- Job: one of four long corner members of a small rover's box frame.
- Datum: the rear end. The body between its end covers is 610 mm long.
- Cross members, 20 mm wide, meet the inner face at 10 and 600 mm, and a third at 232 mm (upper rails) or 445 mm (lower rails).
- A suspension mount meets the inner face from 342 to 435 mm, with M5 screws at 355 and 419 mm. The inner and outer faces lie 20 mm apart.
- Seven side panels lie on the outer face, and the roof or floor on the top or bottom face. All must come off for repair, with M5 or M3 screws at places settled later.
- Load near 375 mm, from a loaded rover: 42 N upward and 100 N sideways, since the wheels stand far outboard. Treat the ends as supports.
- Snow and meltwater.
- 40 a year.

At least three faces take screws, many at places not yet fixed, so I want a member that accepts a nut anywhere along it. A 20 x 20 mm aluminium profile with a slot in each face does that. The slot's mouth is 5.2 mm wide between 1.8 mm lips, and M5 or M3 nuts slide in from the end. A plain square tube would need a drilled and tapped hole for each screw.

The loads bend it by at most 42 N x 610 mm / 4 = 6.4 N m upward and 100 N x 610 mm / 4 = 15.3 N m sideways. Even if the slotted section kept only a quarter of a solid bar's modulus, 333 mm³, the two together would make 65 MPa, well below the yield of 6063-T6.

The only work is a square saw cut at each end, 610 mm apart. Anodising keeps meltwater off the metal except at the sawn ends, which are bare; there the alloy's own oxide is enough.

The part in build123d (millimetres):

```python
"""Rail, along x. The origin lies at mid-length, so the brief's datum, the rear end, is at x = -305."""

from functools import cache
from build123d import *

REAR = -375  # this and FRONT are places along the rover; only the 610 between them counts here
FRONT = 235
PROFILE, SLOT, LIP, SLOT_DEPTH, SLOT_ROOM, CORE_HOLE = 20, 5.2, 1.8, 6.3, 11, 4.3
CUT = Mode.SUBTRACT


def profile_outline():
    """The corners of the slotted section."""
    edge, floor = PROFILE / 2, PROFILE / 2 - SLOT_DEPTH
    half = [(edge - 1, edge), (SLOT / 2, edge), (SLOT / 2, edge - LIP), (SLOT_ROOM / 2, edge - LIP), (SLOT_ROOM / 2, SLOT_ROOM / 2 + 1.05), (floor - 1.05, floor)]
    face = half + [(-u, v) for u, v in reversed(half)]
    return [(u * c - v * s, u * s + v * c) for c, s in ((1, 0), (0, 1), (-1, 0), (0, -1)) for u, v in face]


def slotted_profile(length):
    with BuildPart() as profile:
        with BuildSketch(Plane.YZ):
            Polygon(*profile_outline(), align=None)
            Circle(CORE_HOLE / 2, mode=CUT)
        extrude(amount=length / 2, both=True)
    return profile.part


@cache
def make_rail():
    return slotted_profile(FRONT - REAR)


result = make_rail()
```
